This piece closes a pluggable transceiver's cast body, grounds it to the host's cage and returns its latch lever. Sizes in mm: y from the rear end, z from the top face, x from the centreline.
- Cage: 14 × 8.95 inside; module 13.5 × 8.5; mouth at y 47.5; latch side open up to y 10.4 for the connector.
- Body: 12.9 wide, flank pads to 13.2; top grooves at x 4.75–5.5, 1.1 deep; flank notches y 18.9–26, z 1.35–3.0, 0.55 deep. The cover goes on from the rear and must not slide back.
- Lever boss: 1.45 wide, y 43.25–45, stands out through the latch side and sinks on release.
- Lever toe: top at y 54.5, z 10.25; rises 1.1 on release and must be pushed back.
- Stop blocks: 6.7 apart, y 47.5–48.8, up to z 10.15.
- 500,000 a year, 0 to 70 °C.

Grounding, locking and returning the lever all need a spring, so one strip of 301 spring steel, 0.15 mm thick, does all three. It is pierced and part-formed in a progressive die, then closed into a channel on slides. Inside radii are 0.6 mm at the long bends and 0.9 mm at the cross bends, because hard strip cracks at tighter ones.

The edges hook into the body's grooves. Two lances lean 0.55 mm inwards with their free ends to the rear, so the cover slides on but cannot slide off.

Three fingers a side, each 1.8 mm wide, span about 14.3 mm once the cover is on the body, and press on the 14 mm cage.

The return spring is a tongue with a neck 5.1 mm wide, which passes between the stop blocks. It steps up to lie on the lever's toe. Bent only to touch the toe, it would press with nothing once the lever is back, and the boss might stay partly sunk; the side walls, too, would only touch the body's flank pads. So the tongue is bent 5° further towards the body at the foot of its step, about 0.6 mm at the toe, which leaves about 1 N on it, and each side wall 2° further inwards, about 0.3 mm at its lower edge. The model shows the cover free. As it goes on, a fixture opens the walls past the body's square rear corners, the flank pads then hold them apart, and a shim lifts the tongue over the stop blocks and on to the toe. A T-shaped window, 1.8 mm wide at the stem, clears the boss by about 0.2 mm a side. A lip stiffens the edge at the connector opening.

The model, in FreeCAD:

```python
"""Cover."""

import math

import FreeCAD as App
import Part
from FreeCAD import Vector

WIDTH, HEIGHT = 13.5, 8.5
STOP_Y = 47.5
OPEN_Y = 10.4
T, SLIT = 0.15, 0.25
BEND_R, CROSS_R = 4 * T, 6 * T  # of the long bends and the cross bends; hard strip cracks at tighter ones
SIDE_X = (WIDTH - T) / 2
ROOF_Z = HEIGHT - T / 2
SIDE_STEPS = [(0.1, 5.4), (2.2, 7.5)]  # (y where it begins, its height)
RELIEF_Y, LIP_W, LIP_Z, NOTCH_Z = 11.5, 11.7, 7.3, 7.5
HOLE_Y, HOLE_D = 12.4, 1.5
WINDOW_BAR, WINDOW_STEM, WINDOW_R = (2.4, 44.4, 45.6), (1.8, 43.1, 45.5), 0.5  # (width, from, to)
TONGUE_W, TONGUE_Z, STEP_Y, CORNER_R = 5.1, 10.4 - T / 2, (48.05, 49.25), 0.5
WING_W, WING_Y, TIP_W, TIP_Y = 11, (51.4, 53.8), 5.9, 54.9
PRELOAD, TOE_IN = 5, 2  # degrees by which the tongue and the side walls are bent further than they sit
FINGER_Y, KNEE_Y, CREST_Y, FINGER_RISE, FINGER_W, FINGER_ZS = 41.7, 44.2, 46.7, 0.4, 1.8, (1.3, 3.35, 5.4)
LANCE_Y, LANCE_Z, LANCE_SET = (19, 26), (1.6, 2.8), 0.55
HEM_X, HEM_Z = 5.1, 0.9
EDGE_R = 0.2
# middle lines of the strip as it sits on the body
HALF_CHANNEL = [(SIDE_X, ROOF_Z), (SIDE_X, T / 2), (HEM_X, T / 2), (HEM_X, HEM_Z)]
LIP = [(RELIEF_Y, ROOF_Z), (OPEN_Y + T / 2, ROOF_Z), (OPEN_Y + T / 2, LIP_Z)]
TONGUE = [(STOP_Y, ROOF_Z), (STEP_Y[0], ROOF_Z), (STEP_Y[1], TONGUE_Z), (TIP_Y, TONGUE_Z)]
FINGER = [(FINGER_Y, SIDE_X), (KNEE_Y, SIDE_X), (CREST_Y, SIDE_X + FINGER_RISE), (STOP_Y - 0.05, SIDE_X + FINGER_RISE - T)]
LANCE = [(LANCE_Y[1], SIDE_X), (LANCE_Y[1] - SLIT, SIDE_X), (LANCE_Y[0], SIDE_X - LANCE_SET)]

# rotations that lay an outline's x and y along the two named axes
XY = App.Rotation()
XZ = App.Rotation(Vector(1, 0, 0), 90)
YZ = App.Rotation(Vector(1, 1, 1), 120)
YX = App.Rotation(Vector(1, 1, 0), 180)


def rounded(corners, rotation, origin=Vector(0, 0, 0)):
    """A face with a closed outline through corners (x, y, corner radius); the first one is sharp."""
    first = Vector(*corners[0][:2])
    here = first
    curves = []
    for before, (x, y, radius), after in zip(corners, corners[1:], corners[2:] + corners[:1]):
        corner = Vector(x, y)
        if not radius:
            curves.append(Part.LineSegment(here, corner))
            here = corner
            continue
        back = (Vector(*before[:2]) - corner).normalize()
        ahead = (Vector(*after[:2]) - corner).normalize()
        half = back.getAngle(ahead) / 2
        start = corner + back * (radius / math.tan(half))
        middle = corner + (back + ahead).normalize() * (radius / math.sin(half) - radius)
        end = corner + ahead * (radius / math.tan(half))
        curves += [Part.LineSegment(here, start), Part.Arc(start, middle, end)]
        here = end
    curves.append(Part.LineSegment(here, first))
    face = Part.Face(Part.Wire([curve.toShape() for curve in curves]))
    face.Placement = App.Placement(origin, rotation)
    return face


def strip(middle, radius=CROSS_R):
    """The section of the cover's strip along a middle line, as corners (x, y, corner radius)."""
    points = [Vector(*point) for point in middle]
    runs = [(end - start).normalize() for start, end in zip(points, points[1:])]
    normals = [Vector(-run.y, run.x) for run in runs]
    sides = []
    for offset in (T / 2, -T / 2):
        first = points[0] + normals[0] * offset
        last = points[-1] + normals[-1] * offset
        corners = [(first.x, first.y, 0)]
        for point, n0, n1 in zip(points[1:], normals, normals[1:]):
            corner = point + (n0 + n1) * (offset / (1 + n0.dot(n1)))
            turn = math.copysign(1, n0.cross(n1).z)
            corners.append((corner.x, corner.y, radius + T / 2 - turn * offset))
        corners.append((last.x, last.y, 0))
        sides.append(corners)
    return sides[0] + sides[1][::-1]


def bent(middle, degrees):
    """A middle line turned about its first point, towards the body."""
    (x0, y0), turn = middle[0], math.radians(degrees)
    return [
        (
            x0 + (x - x0) * math.cos(turn) + (y - y0) * math.sin(turn),
            y0 + (y - y0) * math.cos(turn) - (x - x0) * math.sin(turn),
        )
        for x, y in middle
    ]


def on_wall(piece):
    """A finger or lance, turned inwards with its side wall."""
    return piece.rotated(Vector(SIDE_X, 0, ROOF_Z), Vector(0, 1, 0), TOE_IN)


(rear_y, low_z), (step_y, high_z) = SIDE_STEPS
fingers_z = (FINGER_ZS[0] - SLIT, FINGER_ZS[-1] + FINGER_W + SLIT)

# half the spring tongue's outline, (x, y, corner radius); it begins behind the root, which it must still cover when turned
tongue_outline = [
    (0, STOP_Y - SLIT, 0),
    (TONGUE_W / 2, STOP_Y - SLIT, 0),
    (TONGUE_W / 2, WING_Y[0], CORNER_R),
    (WING_W / 2, WING_Y[0], CORNER_R),
    (WING_W / 2, WING_Y[1], CORNER_R),
    (TIP_W / 2, WING_Y[1], T),
    (TIP_W / 2, TIP_Y, EDGE_R),
    (0, TIP_Y, 0),
]
plan = rounded(tongue_outline, XY).extrude(Vector(0, 0, 2 * HEIGHT))
plan = plan.rotated(Vector(0, STEP_Y[0], ROOF_Z), Vector(1, 0, 0), -PRELOAD)
free_tongue = [TONGUE[0], *bent(TONGUE[1:], PRELOAD)]
tongue = rounded(strip(free_tongue), YZ).extrude(Vector(WING_W / 2, 0, 0)).common(plan)

# channel with hooked edges; one half, mirrored below
channel = strip([(0, ROOF_Z), *bent(HALF_CHANNEL, TOE_IN)], BEND_R)
cover = rounded(channel, XZ, Vector(0, rear_y, 0)).extrude(Vector(0, STOP_Y - rear_y, 0))

# opening for the host's connector, stepped side, and room for fingers and lance
opening = [
    (-1, 0, 0),
    (rear_y, 0, 0),
    (rear_y, low_z, EDGE_R),
    (step_y, low_z, EDGE_R),
    (step_y, high_z, EDGE_R),
    (RELIEF_Y, high_z, EDGE_R),
    (RELIEF_Y, HEIGHT, 0),
    (-1, HEIGHT, 0),
]
finger_room = Part.makeBox(
    WIDTH, STOP_Y - FINGER_Y, fingers_z[1] - fingers_z[0], Vector(0, FINGER_Y, fingers_z[0])
)
lance_room = Part.makeBox(
    WIDTH,
    LANCE_Y[1] - LANCE_Y[0] + SLIT,
    LANCE_Z[1] - LANCE_Z[0] + 2 * SLIT,
    Vector(0, LANCE_Y[0] - SLIT, LANCE_Z[0] - SLIT),
)
cover = cover.cut(rounded(opening, YZ).extrude(Vector(WIDTH, 0, 0))).cut(finger_room).cut(lance_room)

for z in FINGER_ZS:
    finger = rounded(strip(FINGER), YX, Vector(0, 0, z)).extrude(Vector(0, 0, FINGER_W))
    cover = cover.fuse(on_wall(finger))
lance = rounded(strip(LANCE), YX, Vector(0, 0, LANCE_Z[0])).extrude(Vector(0, 0, LANCE_Z[1] - LANCE_Z[0]))
lip = rounded(strip(LIP), YZ).extrude(Vector(LIP_W / 2, 0, 0))
cover = cover.fuse(on_wall(lance)).fuse(lip).fuse(tongue)
cover = cover.fuse(cover.mirror(Vector(0, 0, 0), Vector(1, 0, 0))).removeSplitter()

# notch in the lip, round hole, window for the boss
foot_left = Vector(-HOLE_D / 2, OPEN_Y, LIP_Z)
left = Vector(-HOLE_D / 2, OPEN_Y, NOTCH_Z)
top = Vector(0, OPEN_Y, NOTCH_Z + HOLE_D / 2)
right = Vector(HOLE_D / 2, OPEN_Y, NOTCH_Z)
foot_right = Vector(HOLE_D / 2, OPEN_Y, LIP_Z)
notch_outline = Part.Wire([
    Part.LineSegment(foot_left, left).toShape(),
    Part.Arc(left, top, right).toShape(),
    Part.LineSegment(right, foot_right).toShape(),
    Part.LineSegment(foot_right, foot_left).toShape(),
])
notch = Part.Face(notch_outline).extrude(Vector(0, RELIEF_Y - OPEN_Y, 0))
hole = Part.makeCylinder(HOLE_D / 2, T, Vector(0, HOLE_Y, HEIGHT - T))
cover = cover.cut(notch).cut(hole)
for width, start, end in (WINDOW_BAR, WINDOW_STEM):
    window = Part.makeBox(width, end - start, T, Vector(-width / 2, start, HEIGHT - T))
    upright = [edge for edge in window.Edges if edge.BoundBox.ZLength > T / 2]
    cover = cover.cut(window.makeFillet(WINDOW_R, upright))

result = cover
Part.show(result)
```
